A spraying drone's liquid tank is lowered by hand between two aluminium beams. At each of its four corners a guide must lead it down and keep it in place in flight.

Datum: the beam's upright inner face, midway between two 5.3 mm holes that stand 36 mm apart, one above the other. The beam is 55 mm high and slopes at 11 degrees along its length. The tank's corner face is upright and flat. In plan it runs from a point 4 mm to one side of the datum and 60 mm out from the beam, to a point 31 mm to the other side and 32 mm out. Leave 2.5 mm to it, because the tank's size scatters and it must stand freely on load cells.

Allow a push of 190 N, half a full tank's weight. Expect farm chemicals and washing. One part should serve all four corners. We need 2,000 a year.

The guide has to bridge from a flat beam to a slanting tank face, so I make it an open box that stands on the beam and cut its rim to the tank's slant. The cut runs parallel to the tank's face, 2.5 mm from it. The box reaches 46 mm out and is 37 mm wide and 62 mm high at its base. As the beam slopes and is lower than the box, up to 8 mm of the base stands past the beam's edge. Even the whole 190 N on that lever bends the floor, 37 mm wide and 3 mm thick, to only 27 MPa; moist glass-filled nylon breaks at about 100 MPa. It is symmetrical about its mid-height, so turning it over gives the opposite hand.

At 2,000 a year I mould it in glass-filled nylon, parted at its back. Floor and walls start at 3 mm, and one degree of draft inside and out thins the walls toward the rim. A solid block would sink and hold voids.

Nylon creeps under a tight bolt. The two holes are therefore 8.1 mm, for flanged metal sleeves that carry the nuts' load to the beam.

The part in CadQuery (millimetres):

```python
"""Tank guide. A block whose slanted rim leads a corner of the tank."""

import cadquery as cq

DRAFT = 1
BEAM_W = 20
BEAM_Y = 160
CRUSH_HOLE = 8.1
BEAM_BOLT_SPAN = 18  # from the datum up and down to the holes
TANG_BOLT_X = 218
GUIDE_WALL = 3
TANK_GUIDE, TANK_PLAY = (-13, 24, -31, 31, 46), 2.5  # from x, to x, from z, to z, reach; the gap takes the moulding's scatter and swell
TANK_BODY_PLAN = ((-222, 90), (-187, 118), (-50, 127), (103, 118), (138, 90))  # half the tank's outline (x, y) from the drone's middle, where the datum is at (-218, 150); the first two points bound the corner face
Z = cq.Vector(0, 0, 1)
SIDES = (1, -1)

BEAM_IN = BEAM_Y - BEAM_W / 2


def guide_tray(x0, x1, z0, z1, reach, inset=0):
    """A drafted block that stands on a beam's inner face, toward -y."""
    section = cq.Sketch().rect(x1 - x0 - 2 * inset, z1 - z0 - 2 * inset).vertices().fillet(5 - inset)
    return (
        cq.Workplane("XZ", origin=((x0 + x1) / 2, -inset, (z0 + z1) / 2))
        .placeSketch(section)
        .extrude(reach, taper=-DRAFT if inset else DRAFT)
    )


def guide_bolt_holes():
    return (
        cq.Workplane("XZ")
        .pushPoints([(0, way * BEAM_BOLT_SPAN) for way in SIDES])
        .circle(CRUSH_HOLE / 2)
        .extrude(GUIDE_WALL)
    )


corners = [cq.Vector(x + TANG_BOLT_X, y - BEAM_IN) for x, y in TANK_BODY_PLAN[:2]]
play = Z.cross(corners[1] - corners[0]).normalized() * TANK_PLAY
(x0, y0, _), (x1, y1, _) = ((p + play).toTuple() for p in corners)
tank_corner = cq.Workplane("XY").polyline([(x0, y0), (x1, y1), (x1, y0)]).close().extrude(40, both=True)

result = (
    guide_tray(*TANK_GUIDE)
    .cut(guide_tray(*TANK_GUIDE, GUIDE_WALL))
    .cut(tank_corner)
    .cut(guide_bolt_holes())
)
```
